This cover closes the rear of a robot arm's large joint, over its circuit board, and keeps out dust and splashes (IP54). Heights run along the joint's axis from the joint's centre. The housing's rim is 150 mm outside and 142 inside, cut at 18° to level: 56.1 mm high on the axis and highest toward the side branch. A soft gasket on the rim takes up 2 mm. Three M3 threaded spacers end at 75.6 mm height, on a 44 mm radius, at 60°, 180° and 300° from the branch. Wires arch up to 80 mm within 45 mm of the axis. The cap carries no load but knocks, comes off for service, and two are needed a year.

Two caps a year don't pay for a mould, so I print them in nylon powder, dyed light blue. That also allows a dome that starts on the slanted rim and ends in a level crown. The wall is 2.5 mm and the crown stands at 90.5 mm, so its inside clears the wires by 8 mm.

A bead 1.5 mm proud and 4 mm high stiffens the edge and gives the gasket a flat seat. Inside it a lip, 0.3 mm clear of the housing, reaches 2.5 mm below the rim and centres the cap. Three posts come down from the crown to the spacers. Each has a 7 mm well for the screw's head and a 2.5 mm floor for it to clamp, so the dome bears only the gasket's squeeze, however tight the screws are.

With dry screws the cap would miss IP54 at these wells. They lie inside the gasket, and splashes that gather there would seep past the screws, through the 3.4 mm holes in the floors, to the board. So I bed each screw's head in a full ring of neutral-cure silicone sealant, which closes that way in. It needs a day to cure before the joint may get wet, and is renewed whenever the cap has been off.

CAD program (CadQuery, mm):

```python
"""Shoulder cap."""

import math
import cadquery as cq

CLEAR = {3: 3.4, 4: 4.5, 5: 5.5, 6: 6.6, 8: 9.0, 12: 13.0}
BOARD = 1.6
SHELL_WALL = 4
RIM_SLOPE = 18
GASKET = 2
CAP_WALL = 2.5
CAP_BEAD = (1.5, 4)  # proud, high
CAP_ROWS = [(1.0, 0.0), (0.99, 0.3), (0.975, 0.55), (0.945, 0.76), (0.89, 0.9), (0.8, 0.975), (0.68, 1.0)]  # radius, height, as parts of the whole
POST_ANGLES = (60, 180, 300)
POST = 25

wall, posts = 10, 44
r, out, blend, web = 75, 86, 6, 7
gear_length, plate, motor_length = 42, 5, 44
cap_rise, cap_post = 10, 25

# the levels along the joint's axis
neck = r - 1.5
shoulder = -out + web + gear_length + plate
ceiling = shoulder + motor_length + 2
deck = ceiling + wall
board_top = deck + POST + BOARD
rim = neck + blend + 1 - r * math.tan(math.radians(RIM_SLOPE))
top = neck + blend + 1 + cap_rise


def polar(radius, angle):
    return (radius * math.cos(math.radians(angle)), radius * math.sin(math.radians(angle)))


def rim_plane(lift=0.0):
    slope = math.radians(RIM_SLOPE)
    return cq.Plane(
        origin=(0, 0, rim + lift),
        xDir=(math.cos(slope), 0, math.sin(slope)),
        normal=(-math.sin(slope), 0, math.cos(slope)),
    )


def slanted_ring(inner, outer, z0, z1):
    """An upright ring between two planes parallel to the housing's rim."""
    slab = (
        cq.Workplane(rim_plane(z0))
        .rect(6 * r, 6 * r)
        .extrude((z1 - z0) * math.cos(math.radians(RIM_SLOPE)))
    )
    return cq.Workplane("XY").circle(outer).circle(inner).extrude(2 * top).intersect(slab)


def cap_dome(wall, start):
    """Lofted from the slanted rim to the level crown."""
    sections = []
    for wide, high in CAP_ROWS:
        slope = math.atan(math.tan(math.radians(RIM_SLOPE)) * (1 - high))
        radius = r * wide - wall * (1 - high ** 6 / 2)
        z = rim + start + high * (top - wall - rim - start)
        ellipse = cq.Edge.makeEllipse(
            radius / math.cos(slope),
            radius,
            pnt=cq.Vector(0, 0, z),
            dir=cq.Vector(-math.sin(slope), 0, math.cos(slope)),
            xdir=cq.Vector(math.cos(slope), 0, math.sin(slope)),
        )
        sections.append(cq.Wire.assembleEdges([ellipse]))
    return cq.Workplane(obj=cq.Solid.makeLoft(sections))


def post_cylinders(diameter, z, height):
    return (
        cq.Workplane("XY", origin=(0, 0, z))
        .pushPoints([polar(posts, angle) for angle in POST_ANGLES])
        .circle(diameter / 2)
        .extrude(height)
    )


proud, high = CAP_BEAD
lip, seat = r - SHELL_WALL - 0.3, board_top + cap_post

cap = (
    cap_dome(0, GASKET + 1)
    .cut(cap_dome(CAP_WALL, GASKET + 0.5))
    .union(slanted_ring(lip - 1.5, r + proud, GASKET, GASKET + high))
)

# the bead's upper outer edge
bead_edge = max(cap.edges("%ELLIPSE").vals(), key=lambda edge: (round(edge.Length()), edge.Center().z))
cap = cap.newObject([bead_edge]).fillet(proud - 0.3)

cap = cap.union(slanted_ring(lip - 1.5, lip, -2.5, GASKET + 1))

# screw posts, trimmed within the dome's wall
cap = cap.union(post_cylinders(10, seat, top - seat).intersect(cap_dome(CAP_WALL / 2, GASKET)))
cap = cap.cut(post_cylinders(7, seat + CAP_WALL, top))
cap = cap.cut(post_cylinders(CLEAR[3], seat - 1, CAP_WALL + 2))  # sealed by the silicone that each screw's head is bedded in

result = cap
```
